Please design the shaft that carries and turns the cam of an indexing table. All places are counted from the cam's middle, with the drive side negative.

- Cam: 80 mm long, bore 30 mm, key 8 × 7 × 63.
- Taper roller bearings, 25 × 47 × 15: inner faces at ±84 mm. A loose spacer fills the space between the cam and the free-side bearing.
- Free side, outside the bearing: a 3 mm ring, then a lock nut M25 × 1.5, 8.2 mm wide.
- Shaft seals for 22 mm: from 119 to 126 mm on both sides.
- Gearbox: hollow shaft of 20 mm bore from −150 to −266 mm, key 6 × 6 × 70.
- Two switching discs, bore 15 mm, 11 mm wide: middles at 137.5 and 166 mm.

The cam is already in the housing when the shaft is pushed through it from the drive side. If power fails between stations, the drive end must hold 120 N m. The cam also pushes along the shaft with 5.4 kN. Inside the seals there is oil. Yearly need: 400.

Assembly decides the order of the steps. The shaft enters from the drive side, so nothing beyond the cam's drive-side face may exceed the cam's 30 mm bore. The one thick part, 35 mm across, lies between the cam and the drive-side bearing and is a shoulder for both.

The cam's seat stops 1 mm short of the cam's free end, so the spacer clamps the cam and not the step. The bearing seats are 0.02 mm over 25 mm for a tight fit. A 3 mm relief separates the free-side seat from the thread, which runs 2 mm past the nut.

The drive end is weakest at its keyway, 3.5 mm deep. Counting only a 16.5 mm round, 120 N m gives 120,000 / 882 mm³ = 136 MPa in shear. Tempered 42CrMo4 carries that. The end reaches 105 mm into the gearbox.

I turn the shaft, mill both keyways with round ends, and grind the seats and seal lands. Chamfers of 0.7 mm lead the bearings, seals and discs on.

CAD program (CadQuery, mm):

```python
"""Cam shaft."""

from math import hypot
import cadquery as cq

RUN = 0.04
SEAT = 0.02
SLIP = 0.1
CAM_L = 80
CAM_BORE = 30
TAPER = (25, 47, 15)
SHAFT_SEAL = (22, 35, 7)
LOCK_NUT = (25, 38, 8.2)
NUT_RING = (TAPER[0] + SLIP, 30, 3)  # the abutment that DIN 5418 gives a 32005 at its small end: it keeps the lock nut off the cage
BEARING_X, SHAFT_D, LAND_END, DRIVE_D, DRIVE_END = 84, 35, 127.5, 20, -255
SWITCH_D, SWITCH_END = 15, 180
CAM_KEY, DRIVE_KEY = (8, 7, 63, 4, 0), (6, 6, 70, 3.5, -205)  # DIN 6885 A: width, height, length, depth in the shaft, place
BEARING_END = BEARING_X + TAPER[2]
NUT_X = BEARING_END + NUT_RING[2]


def chamfered(points):
    """The corners (r, z) of a turned outline; a third number is the chamfer at that corner."""
    out = []
    for before, (r, z, *size), after in zip(points[-1:] + points, points, points[1:] + points[:1]):
        for u, v, *_ in (before, after) if size else ():
            share = size[0] / hypot(u - r, v - z)
            out.append((r + (u - r) * share, z + (v - z) * share))
        out += [] if size else [(r, z)]
    return out


THREAD_SPAN, THREAD_RELIEF = (BEARING_END, NUT_X + LOCK_NUT[2] + 2), (22.6, 3)  # M25 x 1.5 for the lock nut
SHAFT_STEPS = [(DRIVE_D - SEAT, DRIVE_END, -LAND_END), (SHAFT_SEAL[0], -LAND_END, -BEARING_END), (TAPER[0] + SEAT, -BEARING_END, -BEARING_X),
               (SHAFT_D, -BEARING_X, -CAM_L / 2), (CAM_BORE - SEAT, -CAM_L / 2, CAM_L / 2 - 1), (TAPER[0] + SEAT, CAM_L / 2 - 1, BEARING_END - THREAD_RELIEF[1]),
               (THREAD_RELIEF[0], BEARING_END - THREAD_RELIEF[1], BEARING_END), (LOCK_NUT[0], *THREAD_SPAN), (SHAFT_SEAL[0], THREAD_SPAN[1], LAND_END),
               (SWITCH_D - RUN, LAND_END, SWITCH_END)]


def shaft_outline(steps):
    """Each step is chamfered at the end over which things are slid."""
    ends = [((d / 2, a, 0.7), (d / 2, b)) if b < -CAM_L / 2 else ((d / 2, a), (d / 2, b, 0.7)) if d not in (SHAFT_D, THREAD_RELIEF[0]) else ((d / 2, a), (d / 2, b)) for d, a, b in steps]
    return [(0, DRIVE_END), *[corner for pair in ends for corner in pair], (0, SWITCH_END)]


def key_plane(key, d):
    """The floor of a keyway, with x along the shaft."""
    return cq.Plane((d / 2 - key[3], 0, key[4]), (0, 0, 1), (1, 0, 0))


shaft = cq.Workplane("XZ").polyline(chamfered(shaft_outline(SHAFT_STEPS))).close().revolve(360, (0, 0, 0), (0, 1, 0))
for key, d in ((CAM_KEY, CAM_BORE), (DRIVE_KEY, DRIVE_D)):  # the drive end is a keyed shaft 20 to DIN 6885
    shaft = shaft.cut(cq.Workplane(key_plane(key, d)).slot2D(key[2], key[0]).extrude(key[1]))

result = shaft
```
